To hold a switch on an air cylinder, this small piece grips the underside of a channel's lip while an M2.5 x 4 screw pulls it upward with 200 N. Take the lip's edge and the cylinder's face as datums: the lip is 1.6 mm thick, with a space under it 1.4 mm high and 1.55 mm deep; the screw's axis is 1.2 mm outward of the edge, over the lip, and its tip ends 1.2 mm above the face. The switch leaves a pocket 5.4 mm long, from 1.2 mm inward to 3.7 mm outward of the edge and up to 4.1 mm above the face. It is set again and again in workshop air, and 50,000 are needed a year.

Only 1.2 mm is free between lip and switch, so the upright web can be no more than about 1 mm thick. The screw pulls 1.8 mm from its middle: over a 5 mm length that bends it at 200 x 1.8 / 0.83 = 430 MPa, plus 40 MPa of tension. A soft stainless steel would yield; 420, hardened and tempered, does not.

The shape is a C too small to mill cheaply at this number, so it is metal injection moulded, then drilled and tapped.

The jaw is 1.1 mm thick, to slip into the 1.4 mm space, and reaches 1.3 mm under the lip. The upper arm is 2.5 mm thick, which gives the M2.5 thread a full diameter of depth and ends level with the screw's tip. It stops 0.4 mm below the pocket's ceiling, so the screw can draw it tight. All corners have 0.3 mm radii.

CAD program (build123d, mm):

```python
"""Hook."""

from build123d import *

CHANNEL_DEPTH = 3
LIP_T = 1.6
BLOCK_LIFT = 0.2
BLOCK_W = 6
LUG_SCREW_Y = 5.4
LUG_Z = CHANNEL_DEPTH - BLOCK_LIFT
BLOCK_THREAD = 2.5
HOOK_L, HOOK_WEB, HOOK_JAW_T, HOOK_ARM_T, HOOK_R, HOOK_PLAY = 5, 1, 1.1, 2.5, 0.3, 0.1
HOOK_BACK = BLOCK_W / 2 + HOOK_PLAY
HOOK_JAW_Z = LUG_Z - LIP_T
HOOK_JAW_Y = 5.5
HOOK_ARM_Y = 7.7
HOOK_TOP = 6.5
DOWN = (Align.CENTER, Align.CENTER, Align.MAX)


def hook_blank():
    """The hook as moulded. Y points outward, with the lip's edge at Y = 4.2; Z points up, with the cylinder's face at Z = 2.8."""
    front, under = HOOK_BACK + HOOK_WEB, HOOK_TOP - HOOK_ARM_T
    with BuildPart() as hook:
        with BuildSketch(Plane.YZ) as section:
            Polygon((HOOK_BACK, HOOK_JAW_Z - HOOK_JAW_T), (HOOK_JAW_Y, HOOK_JAW_Z - HOOK_JAW_T), (HOOK_JAW_Y, HOOK_JAW_Z), (front, HOOK_JAW_Z),
                    (front, under), (HOOK_ARM_Y, under), (HOOK_ARM_Y, HOOK_TOP), (HOOK_BACK, HOOK_TOP), align=None)
            fillet(section.vertices(), HOOK_R)
        extrude(amount=HOOK_L / 2, both=True)
    return hook.part


with BuildPart() as hook:
    add(hook_blank())
    with Locations((0, LUG_SCREW_Y, HOOK_TOP)):
        Cylinder(BLOCK_THREAD / 2, HOOK_ARM_T + HOOK_R, align=DOWN, mode=Mode.SUBTRACT)

result = hook.part
```
